Under a delivery drone hangs a carrier that grips a carton by rods with bent toes. This piece holds the front pair of rods and swings them 12° to let go. From its pivot, a 4 mm axle between two walls that stand 16 mm apart and end 4.6 mm ahead of it, the 5 mm rods start at 19.5 mm to each side, 10.5 ahead and 1 above, and run down splayed 27° outward and 27° forward. Each has a 2 mm cross pin 6 mm below its top. A link 2 mm thick, with a 7 mm wide eye for a 3 mm pin, acts on the centre plane, 6.4 behind the axle and 31.8 below. In a hard climb the toes, about 75 ahead, carry 20 N, so the link pushes back with some 48 N. The carrier's cover lies 7 mm above the axle. Salt air gets in; 20 a year.

Two holes at compound angles, joined to a lever in another plane, would need several set-ups on a mill. Sintered in PA12 they come in one piece, and only the holes are drilled clean afterwards.

Each rod sits 12 mm deep in a 14 mm boss, which leaves 4.5 mm of wall round it and a 3 mm cap on top, so the rod bottoms at the right length. The 2 mm pin takes the pull, and adhesive takes up the play. A 13 mm round bar joins the bosses. The middle is 15.4 mm wide, which leaves 0.3 mm to each wall and steadies the pair sideways.

The lever is 10 mm wide and 12 mm deep for most of its length. Near the pivot the link's 48 N makes about 1.5 N m, or 6 MPa over a modulus of 240 mm³, low for nylon. Its end is slotted 2.6 mm wide for the link, so that the pin is held on both sides and the push stays central.

CAD program (FreeCAD, mm):

```python
"""Front rocker, in the drone's axes: y runs aft and z up, and the pivot axle lies along x at y = -106, z = -90."""

import math

import FreeCAD as App
import Part
from FreeCAD import Vector

PARCEL_Y = -54  # middle of the rods and of the carton
PIN_D = 3
NYLON_PLAY, NYLON_SEAT = 0.2, 0.05  # holes in nylon, as sintered: over a loose pin, and over a bonded one, whose seat is then drilled clean
WEB_X = 8
ROD_D = 5
ROD_SPLAY = 27
ROD_X = 71
ROD_Y = 114
ROD_PIN_D = 2
ROD_PIN_AT = 6
ROD_SEAT = 12
ROD_BOSS = 14
ROD_CAP = 3
FRONT_ROCKER = dict(way=-1, pivot=(-106, -90), rod_top=-89)
AXLE_D, BAR_D, LEVER_D, LEVER_W = 4, 13, 12, 10
CRANK_Y = -45
CRANK_Z = -128
CRANK_R = 5.5
CRANK_SLOPE = -6.5
PAST_CENTRE = 10  # degrees by which the crank that drives the link stands past dead centre when shut
LINK_L = 49.5
LINK_W = 7
LINK_T = 2
CARTON_TOP = -190
CARD = 3


def sin(degrees):
    return math.sin(math.radians(degrees))


def cos(degrees):
    return math.cos(math.radians(degrees))


def tan(degrees):
    return math.tan(math.radians(degrees))


def peg(diameter, start, direction, length):
    return Part.makeCylinder(diameter / 2, length, start, direction)


def make_slot(start, end, width, half_thickness):
    """A round-ended bar between two points of the YZ plane, reaching equally far to both sides of it."""
    along = (end - start).normalize() * (width / 2)
    across = Vector(1, 0, 0).cross(along)
    side = Vector(-half_thickness, 0, 0)
    a, b = start + side, end + side
    outline = Part.Wire([
        Part.Arc(a + across, a - along, a - across).toShape(),
        Part.LineSegment(a - across, b - across).toShape(),
        Part.Arc(b - across, b + along, b + across).toShape(),
        Part.LineSegment(b + across, a + across).toShape(),
    ])
    return Part.Face(outline).extrude(Vector(2 * half_thickness, 0, 0))


def make_boss(top_chamfer, bottom_chamfer):
    """The boss around a rod's end, with z running down the rod."""
    r = ROD_BOSS / 2
    top = Part.makeCone(r - top_chamfer, r, top_chamfer, Vector(0, 0, -ROD_CAP))
    middle = Part.makeCylinder(r, ROD_CAP + ROD_SEAT - top_chamfer - bottom_chamfer, Vector(0, 0, top_chamfer - ROD_CAP))
    bottom = Part.makeCone(r, r - bottom_chamfer, bottom_chamfer, Vector(0, 0, ROD_SEAT - bottom_chamfer))
    return top.multiFuse([middle, bottom]).removeSplitter()


TOE_Z = CARTON_TOP - CARD - ROD_D / 2 - 0.3  # the toes hang just free while the carton stands on the deck


def on_rod(rocker, side, z):
    run = (z - CARTON_TOP) * tan(ROD_SPLAY)
    return Vector(side * (ROD_X - run), PARCEL_Y + rocker["way"] * (ROD_Y - run), z)


def rod_placement(rocker, side):
    """At the rod's top: z runs down the rod, x lies toward its toe."""
    top = on_rod(rocker, side, rocker["rod_top"])
    down = (on_rod(rocker, side, TOE_Z) - top).normalize()
    toe = Vector(0, rocker["way"], 0)
    return App.Placement(top, App.Rotation(toe, down.cross(toe), down, "ZXY"))


def from_crank(distance, slope):
    return Vector(0, CRANK_Y + distance * cos(slope), CRANK_Z + distance * sin(slope))


def lever_pin(rocker):
    return from_crank(rocker["way"] * (CRANK_R * cos(PAST_CENTRE) + math.sqrt(LINK_L**2 - (CRANK_R * sin(PAST_CENTRE)) ** 2)), CRANK_SLOPE)


rocker = FRONT_ROCKER
X = Vector(1, 0, 0)

pivot, pin = Vector(0, *rocker["pivot"]), lever_pin(rocker)
rods = [rod_placement(rocker, side) for side in (-1, 1)]
bar = rods[0].multVec(Vector(0, 0, ROD_PIN_AT))

web = make_slot(pivot, Vector(0, bar.y, bar.z), LEVER_D, WEB_X - 0.3)
solids = [
    make_slot(pivot, pin, LINK_W + 1, LEVER_W / 2),
    make_slot(pivot, (pivot + pin * 3) / 4, LEVER_D, LEVER_W / 2),
    peg(BAR_D, bar, X, -2 * bar.x),
]
boss = make_boss(1.5, 2)
solids += [boss.transformed(rod.toMatrix()) for rod in rods]
part = web.multiFuse(solids).removeSplitter()

holes = []
for rod in rods:
    down = rod.Rotation.multVec(Vector(0, 0, 1))
    holes.append(peg(ROD_D + NYLON_SEAT, rod.Base, down, 2 * ROD_SEAT))
    # the cross pin, square to the rod
    out = rod.Rotation.multVec(Vector(0, 1, 0))
    out = out * math.copysign(1, out.z)
    start = rod.multVec(Vector(0, 0, ROD_PIN_AT)) - out * (ROD_BOSS / 2 + 0.5)
    holes.append(peg(ROD_PIN_D + NYLON_SEAT, start, out, ROD_BOSS + 2))
holes.append(peg(LINK_W + 10, pin - X * (LINK_T / 2 + 0.3), X, LINK_T + 0.6))
for diameter, place in ((AXLE_D, pivot), (PIN_D, pin)):
    holes.append(peg(diameter + NYLON_PLAY, place - X * WEB_X, X, 2 * WEB_X))
for hole in holes:
    part = part.cut(hole)

result = part.removeSplitter()
Part.show(result)
```
